Inside a drone, a camera carriage slides up and down on two upright rods. Each rod needs a holder on the plate ahead of it, and the carriage needs an end stop both ways.

Datum: the rod's axis, heights from the top of the door frame beneath.

- Rod: 5 mm across, 85 mm long, put in from above.
- Plate: its rear face is 16.5 mm ahead of the axis. It is 3 mm thick and starts at height 13, with 3.2 mm holes at heights 23 and 69.
- The carriage's bush is 10 mm across and 28 mm long. Parked, it stands from 55 to 83, and it travels 51.8 mm down.
- A cross beam over the plate reaches 3 mm behind its rear face, from height 82 up.
- The lid is at about 87.
- The carriage and camera weigh 0.3 kg. Allow 15 N on either stop.

Two per aircraft, 80 a year.

One C-shaped piece can hold the rod at both ends and stop the carriage too, so rod, stops and stroke all come from one part. The gap between its jaws is 79.8 mm: the 28 mm bush plus 51.8 mm of travel.

The shape has a stepped head and pegs, and only 80 a year are needed, so it is printed in PA12 powder. Spine and jaws are 3 mm thick and 10 mm wide. At 15 N the lower jaw sees 15 x 13.5 / 15 = 13.5 MPa at its root. Below the plate the spine stands free, and sees 15 x 15 / 15 + 15 / 30 = 15.5 MPa. Both are well inside what this nylon bears. The servo must be set to stop at the jaws without pushing, because near dead centre its full torque could break them.

The rod drops through a 5.2 mm hole in the upper jaw and stands in a blind one below, 1 mm short of coming through, so it can't fall out. Near the top the spine steps back round the cross beam with half a millimetre to spare. Two 3 mm pegs, 2.8 mm long, set the bracket upright on the plate while the glue cures.

The model, in CadQuery:

```python
"""Guide bracket. It holds a guide rod at both ends, and its jaws are the lift's stops.
x runs forward and z up: the rod's axis is at x = -88.5, and the top of the door frame at z = 11."""

import math
import cadquery as cq

PLY, PLAY = 3, 0.2
SEAM_X = -63
BEARER_W = 24
FRONT_FLOOR_Z = 21
FORMER_XS = (-70.5, 104.5)
FORMER_H = (69, 42)
LIFT_CRANK = 26
LIFT_SWING = 85
GUIDE_X = -88.5
GUIDE_D = 5
BUSH_Z = (66, 94)
BRACKET_W, BRACKET_T, BRACKET_PEG_ZS, BRACKET_PEG_D = 10, 3, (34, 80), 3


def sin(a):
    return math.sin(math.radians(a))


LIFT_STROKE = 2 * LIFT_CRANK * sin(LIFT_SWING)
FORMER_TOP = FRONT_FLOOR_Z + PLY + FORMER_H[0]
GUIDE_Z = BUSH_Z[0] - LIFT_STROKE - BRACKET_T, BUSH_Z[1] + BRACKET_T

face, (low, high) = FORMER_XS[0] - PLY / 2, GUIDE_Z
back = GUIDE_X - BRACKET_W / 2
opening = (
    cq.Workplane("XZ")
    .moveTo(back - BRACKET_T, low + BRACKET_T)
    .rect(face - back, high - low - 2 * BRACKET_T, centered=False)
    .extrude(BRACKET_W / 2, both=True)
    .edges("|Y and >X")
    .fillet(3)
)
bracket = (
    cq.Workplane("XZ")
    .moveTo(back, low)
    .rect(face - back, high - low, centered=False)
    .extrude(BRACKET_W / 2, both=True)
    .cut(opening)
)

step = SEAM_X - BEARER_W / 2 - 0.5  # its head steps back round the cross beam
head = (
    cq.Workplane("XZ")
    .polyline([(step - BRACKET_T, high), (step - BRACKET_T, FORMER_TOP - 4), (face, FORMER_TOP - 14), (face, high)])
    .close()
    .extrude(BRACKET_W / 2, both=True)
)
beam = (
    cq.Workplane("XZ")
    .moveTo(step, FORMER_TOP - 0.5)
    .rect(BRACKET_W, BRACKET_W, centered=False)
    .extrude(BRACKET_W, both=True)
)
bracket = bracket.union(head).cut(beam)

rod = cq.Workplane("XY", origin=(GUIDE_X, 0, low + 1)).circle((GUIDE_D + PLAY) / 2).extrude(high - low)
pegs = (
    cq.Workplane("YZ", origin=(face, 0, 0))
    .pushPoints([(0, z) for z in BRACKET_PEG_ZS])
    .circle(BRACKET_PEG_D / 2)
    .extrude(PLY - PLAY)
)

result = bracket.cut(rod).union(pegs)
```
